Small folding scissors need their moving half: a thumb presses it with up to 60 N, about 25 mm behind the rivet, and it swings 28 degrees. From the rivet's axis, shut, with x toward the tips, it lies against the flat face of a 1.5 mm fixed blade whose edge runs from (6.2, -1.6) to (27, -1.1) with its metal above, and whose arm must stop the thumb's stroke at y = 5.5 between x = -29 and -24. The rivet brings a 2.9 mm shoulder and a 2.06 mm tail, to be set flush in this part; a return leaf, 1 mm thick, has its free tip at (-3.5, 0.25) and pushes toward +y with about 20 N when shut. When stowed there is room from y = -5.2 to 9.3 and 2.3 mm beside the fixed blade (1.8 mm below y = -3.8 and above y = 6.2); 100,000 a year, in damp pockets.

The two halves lie side by side, so a flat lever would slip past the fixed arm instead of stopping on it. I crank the lever at 18 degrees, which moves the thumb pad about 0.8 mm sideways and puts it over the arm at y = 5.5.

It is blanked from 1.5 mm 420 stainless. Just ahead of the pad the arm is about 2.2 mm deep, and 60 N acting 8 mm away gives 480 ÷ 1.2 ≈ 400 MPa, so the part is hardened.

The blade reaches 27.1 mm past the rivet. Made flat, it would have nothing to press its edge against the fixed one, and paper would fold between them. Before hardening, the blade is therefore bent 0.6 degrees toward the fixed blade, starting 9 mm ahead of the rivet, so that its free tip stands 18.1 × tan 0.6° ≈ 0.19 mm proud. It is drawn in this free shape; riveted and shut, its inner face lies flat against the fixed blade. The outer face is relieved at 7 degrees, and the edge is ground at 60 degrees; both bevels follow the bend.

A notch in the heel takes the leaf's tip about 3 mm from the rivet, and its other side limits the opening. The 2.1 mm hole is countersunk to 3.3 mm on the outer face for the rivet's flush tail, with about 2 mm of metal between hole and notch.

The part in FreeCAD (millimetres):

```python
"""Scissor lever."""

import FreeCAD as App
import Part
from FreeCAD import Vector
from math import cos, radians, sin, tan

SCISSOR_AT = (44.8, -0.3)
TAIL_HOLE, TAIL_CSK = 2.1, 3.3  # the rivet's shoulder is set against the inner face; the hole's centre lies 1.5 d from the nearest edge
HEEL_NOTCH = [(-3.9, -2.25, 0.8), (-3.1, -1.2, 0.4), (-2.2, -2.3, 0.4), (-3.5, -4.3, 0.4)]  # takes the leaf's tip and stops the opening
PAD_Y = 5.2 - SCISSOR_AT[1]  # the thumb pad meets the fixed arm here
SCISSOR_LEVER = [(27.1, -0.85), (6.4, 1.5, 1), (4.2, 3.6, 3), (-1.2, 5.5, 4), (-16.9, 6.6, 1), (-18.6, 8.7, 1.5), (-29.6, 8.7, 1.2),
                 (-29.6, PAD_Y, 1.2), (-20, PAD_Y, 4), (-10, 1.6, 10), (-7.5, -1.1, 2), *HEEL_NOTCH, (-0.2, -5.1, 1), (25.5, -3.5, 3)]
CRANK_X, CRANK_R, CRANK_ANGLE, CRANK_FLAT = -15.5, 2.3, 18, 1.6  # brings the thumb pad halfway into line with the fixed arm
SET_X, SET_ANGLE = 9, 0.6  # the blade is bent toward the fixed one, and lies flat against it once riveted
SCISSOR_GRIND = [(-0.1, 7), (-0.75, 60)]  # the face and the edge


def wheel(edge, z, angle, top):
    """What the grinding wheel takes away along one bevel of a plate whose faces lie at +-top."""
    start, end = (Vector(*point, z) for point in edge)
    run, side = end - start, 1 if angle > 0 else -1
    rise = top + 0.05 - side * z
    across = Vector(-run.y, run.x, 0).normalize()
    section = [(-0.5, -0.5 * tan(radians(angle))), (rise / tan(radians(abs(angle))), side * rise), (-0.5, side * rise)]
    points = [start + across * u + Vector(0, 0, v) for u, v in section]
    return Part.Face(Part.makePolygon(points + points[:1])).extrude(run)


def bend(r, angle=CRANK_ANGLE):
    """How far an arc of the crank runs along and across the strip."""
    return Vector(-r * sin(radians(angle)), 0, r * (1 - cos(radians(angle))))


t = 1.5
inner, outer = CRANK_R, CRANK_R + t
half = CRANK_ANGLE / 2
flat = Vector(-CRANK_FLAT * cos(radians(CRANK_ANGLE)), 0, CRANK_FLAT * sin(radians(CRANK_ANGLE)))
set_z = (30 - SET_X) * tan(radians(SET_ANGLE))  # the bent blade's rise at the strip's end

# The side face of the bent strip
low = Vector(CRANK_X, -10, -t / 2)
low_1 = low + bend(outer)
low_2 = low_1 + flat
low_end = low_2 + bend(inner)
high = Vector(CRANK_X, -10, t / 2)
high_1 = high + bend(inner)
high_2 = high_1 + flat
high_end = high_2 + bend(outer)
tail = Part.makePolygon([low_end, low_end + Vector(-15, 0, 0), high_end + Vector(-15, 0, 0), high_end])
blade = Part.makePolygon([
    high,
    Vector(SET_X, -10, t / 2),
    Vector(30, -10, set_z + t / 2),
    Vector(30, -10, set_z - t / 2),
    Vector(SET_X, -10, -t / 2),
    low,
])
side_wire = Part.Wire([
    Part.Arc(low, low + bend(outer, half), low_1).toShape(),
    Part.LineSegment(low_1, low_2).toShape(),
    Part.Arc(low_2, low_end - bend(inner, half), low_end).toShape(),
    *tail.Edges,
    Part.Arc(high_end, high_end - bend(outer, half), high_2).toShape(),
    Part.LineSegment(high_2, high_1).toShape(),
    Part.Arc(high_1, high + bend(inner, half), high).toShape(),
    *blade.Edges,
])
strip = Part.Face(side_wire).extrude(Vector(0, 20, 0))

# The outline, with its corners rounded one by one
corners = [Vector(c[0], c[1], -2 * t) for c in SCISSOR_LEVER]
outline = Part.Face(Part.makePolygon(corners + corners[:1])).extrude(Vector(0, 0, 4 * t))
for x, y, *radius in SCISSOR_LEVER:
    if radius:
        corner = min(outline.Edges, key=lambda e: e.CenterOfMass.distanceToPoint(Vector(x, y, 0)))
        outline = outline.makeFillet(radius[0], [corner])

lever = strip.common(outline)
for z, angle in SCISSOR_GRIND:
    grind = wheel([(28.5, -1), (6, 1.55)], -z, -angle, t / 2)
    bent = grind.rotated(Vector(SET_X, 0, t / 2), Vector(0, -1, 0), SET_ANGLE)  # the same, along the bent blade
    lever = lever.cut(grind).cut(bent)
lever = lever.cut(Part.makeCylinder(TAIL_HOLE / 2, 4 * t, Vector(0, 0, -2 * t)))
lever = lever.cut(Part.makeCone(TAIL_CSK / 2, 0, TAIL_CSK / 2, Vector(0, 0, -t / 2)))

result = lever.removeSplitter()
Part.show(result)
```
